A cover is wanted for the axle bolts of a tracked robot's wheels and rollers, to keep mud and disinfectant off them. One cover must suit both sizes.

Take the flat seat as datum. In its middle is a well 30 mm in diameter, and the bolt's head ends 1.6 mm below the seat. Four M4 threads lie evenly on a 48 mm circle. The seat is the floor of a recess 8 mm deep; on the smaller roller this floor is only 66 mm across. Nothing may stand out of the recess, screw heads included (2.2 mm high). The cover comes off whenever a belt is changed. We use 1,200 a year.

A flat disc will do, with a little grease under it, so there is nothing to form. At 64 mm diameter it drops into the 66 mm recess with 1 mm all round and leaves nearly 6 mm of metal outside the screw holes. Inside them it overlaps the well's edge by almost 7 mm. Laid dry, this joint stops mud but lets disinfectant creep through to the bolt, so a ring of silicone grease must go on it, between the well and the screws, each time the cover is fitted.

It is 3 mm thick. With the screw heads that makes 5.2 mm in a recess of 8, so a kerb touches the wheel first. The disc also works as a catch: a bolt that comes loose can back out only 1.6 mm before it meets the cap.

I choose 5052 aluminium for its resistance to wet chemicals, cut by laser. Even 1,200 a year don't need a press tool for a disc with four 4.5 mm holes. The tumbler breaks the edges, and a black powder coat finishes it.

The model, in CadQuery:

```python
"""Hub cap."""

import cadquery as cq

SHEET = 3                       # the disc's thickness
HUB_CAP_D, HUB_CAP_PCD = 64, 48
CLEAR = {3: 3.4, 4: 4.5, 5: 5.5, 6: 6.6, 8: 9, 10: 11}          # clearance holes

result = (
    cq.Workplane("XY")
    .circle(HUB_CAP_D / 2)
    .polarArray(HUB_CAP_PCD / 2, 10, 360, 4)
    .circle(CLEAR[4] / 2)
    .extrude(SHEET)
)
```
